Two of these pieces carry the steel stand under a robot's swing drive; they lie parallel, each with its middle 95 mm from the vertical swing axis. Each joins two upright square tubes of 50 mm, centred 95 mm to either side of its own middle, to an aluminium base plate. The plate offers M10 threads 137 mm to either side of that middle, and at the middle an 8 mm pin that stands 10 mm proud. When the robot runs into its end stop, the stand is twisted by 2.6 kN m about the swing axis. The stand's top must end up parallel to the base plate. It stands indoors in oily air, and 600 pieces are made a year.

I weld the tubes on. Welding distorts, so the sole can't be finished first. I cut a strip of 12 mm steel by laser, weld the stand, and only then face the underside down to 11 mm, drill it and ream it. The seat is then true despite the weld, and still thicker than the 10 mm pin is high.

The strip is 66 mm wide, which leaves 8 mm beside each tube for the weld. It is 306 mm long, 16 mm beyond the middles of the screw holes. These are 11 mm wide, and a 16 mm screw head clears the tube by 9 mm.

The four screws of both soles stand √(137² + 95²) = 167 mm from the axis. If they took the end-stop twist alone, each would see 2,600 / (4 x 0.167) = 3.9 kN sideways. The reamed 8 mm hole in the middle sets the position and shares that load.

The part in FreeCAD (millimetres):

```python
"""Pedestal sole."""

import FreeCAD as App
import Part
from FreeCAD import Vector


def grid(us, vs):
    return [(u, v) for u in us for v in vs]


def both(a, about=0):
    return (about - a, about + a)


CLEAR = {3: 3.4, 4: 4.5, 5: 5.5, 6: 6.6, 8: 9, 10: 11}
TIGHT = 0.02
LEG = 50
SOLE_BOLT = 137
SOLE_T = 11


def holes(d, at, depth):
    return [Part.makeCylinder(d / 2, depth, Vector(x, y, SOLE_T), Vector(0, 0, -1)) for x, y in at]


length = 2 * SOLE_BOLT + 32
width = LEG + 16
sole = Part.makeBox(length, width, SOLE_T, Vector(-length / 2, -width / 2, 0))
corners = [e for e in sole.Edges if e.BoundBox.ZLength > SOLE_T / 2]
sole = sole.makeFillet(6, corners)
sole = sole.cut(holes(CLEAR[10], grid(both(SOLE_BOLT), [0]), SOLE_T))
sole = sole.cut(holes(8 + TIGHT, [(0, 0)], SOLE_T))

result = sole
Part.show(result)
```
